Inside a robot's spring balancer, a rod pulls on a plate that compresses three nested springs. Design the rod. Distances run along it from the drum's trunnion axis, positive toward the arm.

- Two graphite-plugged bronze bushes, bore 40 mm, at 116–156 and 253–293.
- The arm's eye butts on the rod's outer end, which moves between 330 and 579.
- The spring plate sits on the inner end. Behind that end it is 18 mm thick, with room back to −218; ahead it has room up to 114.
- The springs stand between the rod's inner end plane and a floor at 255. They are 490 mm long when free and go solid at 156.

The pull is 12.7 kN at most and changes in every cycle, two shifts a day. A wiper keeps dust out. 150 a year.

The length follows from the springs. With the eye at 579, a rod of length L leaves them 255 − (579 − L) mm. At 525 mm they have 201, which is 45 short of solid. A rod of 480 would press them solid. With the eye at 330, the plate's back lies at −213, 5 mm clear of the end of its room.

The bushes slide on the rod all day, so its skin must be hard and smooth. Hardened shafting comes that way. It is sawn to length and ground to e7, 39.94 mm, which leaves running clearance in the bushes.

Both ends have an M20 thread, 45 mm deep toward the eye and 50 toward the plate. A thread inside the rod keeps its outside plain, so it passes through the bushes from the drum's open end. At 12.7 kN an M20 thread sees 52 MPa, and the rod's wall round it 14 MPa, or under 18 where the outer end's taper thins it.

A sharp, hard outer edge would score the bushes and cut the wiper's lip, which is narrower than the rod, as it is pushed through. So the outer end has a lead-in taper 5 mm long at 15° to the axis, which brings the end down to 37.3 mm. The taper is ground, and its edges are rounded and polished. With the eye at 330 it begins at 325, so the bushes always run on the full diameter. The inner end has a 1 mm chamfer, which leads it into the spring plate.

The model, in FreeCAD:

```python
"""Balancer rod. Z runs along it from its inner end, where the spring plate sits, toward the eye; the trunnion axis isn't the origin here."""

import FreeCAD as App
import Part
from FreeCAD import Vector

PITCH = {3: 0.5, 4: 0.7, 5: 0.8, 6: 1, 8: 1.25, 10: 1.5, 12: 1.75, 16: 2, 20: 2.5}  # ISO 261 coarse

SPRING_ROD_D = 40
SPRING_ROD_PLAY = 0.06
SPRING_ROD_L = 525
SPRING_ROD_TAPER_D, SPRING_ROD_TAPER_L = 37.3, 5  # leads the outer end through the bushes and the wiper's lip: 15 degrees to the axis
SPRING_ROD_TAPER_ROUNDS = (3, 0.5)  # radii where the taper begins and at the end face; both polished
SPRING_ROD_CHAMFER = 1  # leads the inner end into the spring plate
SPRING_ROD_CUTS = ((20, 45), (20, 50))  # thread and depth of the taps in the outer and the inner end


def tap_drill(d):
    return round(d - PITCH[d], 1)


def cutter(d, depth):
    """A tapped hole, worked downward from the origin."""
    r, point = d / 2, 0.6  # a drill's point is 0.6 of its radius long
    core, floor = tap_drill(d) / 2, -depth - 2 * PITCH[d]
    thread = Part.makeCylinder(r, depth + 1, Vector(0, 0, -depth))
    drill = Part.makeCylinder(core, -depth - floor, Vector(0, 0, floor))
    tip = Part.makeCone(0, core, point * core, Vector(0, 0, floor - point * core))
    return thread.multiFuse([drill, tip]).removeSplitter()


def circles_at(shape, z):
    return [e for e in shape.Edges if isinstance(e.Curve, Part.Circle) and abs(e.CenterOfMass.z - z) < 0.001]


radius = (SPRING_ROD_D - SPRING_ROD_PLAY) / 2
taper_z = SPRING_ROD_L - SPRING_ROD_TAPER_L
lead = Part.makeCone(radius - SPRING_ROD_CHAMFER, radius, SPRING_ROD_CHAMFER)
body = Part.makeCylinder(radius, taper_z - SPRING_ROD_CHAMFER, Vector(0, 0, SPRING_ROD_CHAMFER))
taper = Part.makeCone(radius, SPRING_ROD_TAPER_D / 2, SPRING_ROD_TAPER_L, Vector(0, 0, taper_z))
pull_rod = lead.multiFuse([body, taper]).removeSplitter()
for z, rounding in zip((taper_z, SPRING_ROD_L), SPRING_ROD_TAPER_ROUNDS):
    pull_rod = pull_rod.makeFillet(rounding, circles_at(pull_rod, z))

outer, inner = SPRING_ROD_CUTS
pull_rod = pull_rod.cut(cutter(*outer).translated(Vector(0, 0, SPRING_ROD_L)))
pull_rod = pull_rod.cut(cutter(*inner).rotated(Vector(0, 0, 0), Vector(1, 0, 0), 180))

result = pull_rod
Part.show(result)
```
